Four of these stand under a 26 g toy quadcopter, one below each motor, and soften landings at up to 1 m/s that may come down on a single one. Each goes into a 2.4 mm hole through a wall 1.0 mm thick, whose underside is 7.2 mm across and must stand 3.3 mm above the floor; slots break that wall beyond 2.0 mm from the hole's centre. The motor's end lies 4.7 mm above the wall's upper face, and the lowest other fixed part of the craft is 0.4 mm off the floor. They are pushed in by hand from below, without glue, and must not slide on a polished table. 800,000 are used a year.

Landing on one foot at 1 m/s brings 0.5 × 0.026 × 1² = 0.013 J, so the foot should be soft, and it must grip a smooth table. Silicone does both, and it stretches enough to make its own fastening. It is pressed in a two-part mould split at the shoulder.

The body is 3.3 mm high. It narrows from 6.4 mm at the shoulder toward the sole, where a rounded edge leaves a flat about 3.3 mm across. Above the shoulder a 2.4 mm stem fills the hole, and a barb 3.6 mm across grips behind the wall. The barb stays within the unbroken ring round the hole, which ends at 4.0 mm across. Its cone leads it in by thumb, and its tip ends 2.7 mm short of the motor. The barb strips out of the mould by stretching.

CAD program (OpenSCAD, mm):

```openscad
// Foot. z = 0 is the sole.

$fn = 96;

WALL = 1.0;
CUP_Z = 3.3;
FOOT_D = 6.4;
SOLE_D = 4.8;
STEM_D = 2.4;
BARB_D = 3.6;
BARB_T = 0.8;
BARB_CONE = 1.2;
ROUND = 1.0;

neck = CUP_Z + WALL;
tip = neck + BARB_T + BARB_CONE;

// Half section of the foot, rounded at the sole and the shoulder.
// The outline runs past the axis and the top, so those corners stay sharp.
module foot_section() {
    intersection() {
        offset(r = ROUND) offset(delta = -ROUND)
            polygon([
                [-SOLE_D / 2, 0],
                [SOLE_D / 2, 0],
                [FOOT_D / 2, CUP_Z - 0.6],
                [FOOT_D / 2, CUP_Z + 2 * ROUND],
                [-FOOT_D / 2, CUP_Z + 2 * ROUND],
                [-FOOT_D / 2, CUP_Z - 0.6]
            ]);
        translate([0, -1]) square([FOOT_D, CUP_Z + 1]);
    }
}

// Barbed stem, rooted in the foot
module stem_section() {
    polygon([
        [0, CUP_Z - WALL],
        [STEM_D / 2, CUP_Z - WALL],
        [STEM_D / 2, neck],
        [BARB_D / 2, neck],
        [BARB_D / 2, neck + BARB_T],
        [STEM_D / 2 - 0.3, tip],
        [0, tip]
    ]);
}

rotate_extrude() {
    union() {
        foot_section();
        stem_section();
    }
}
```
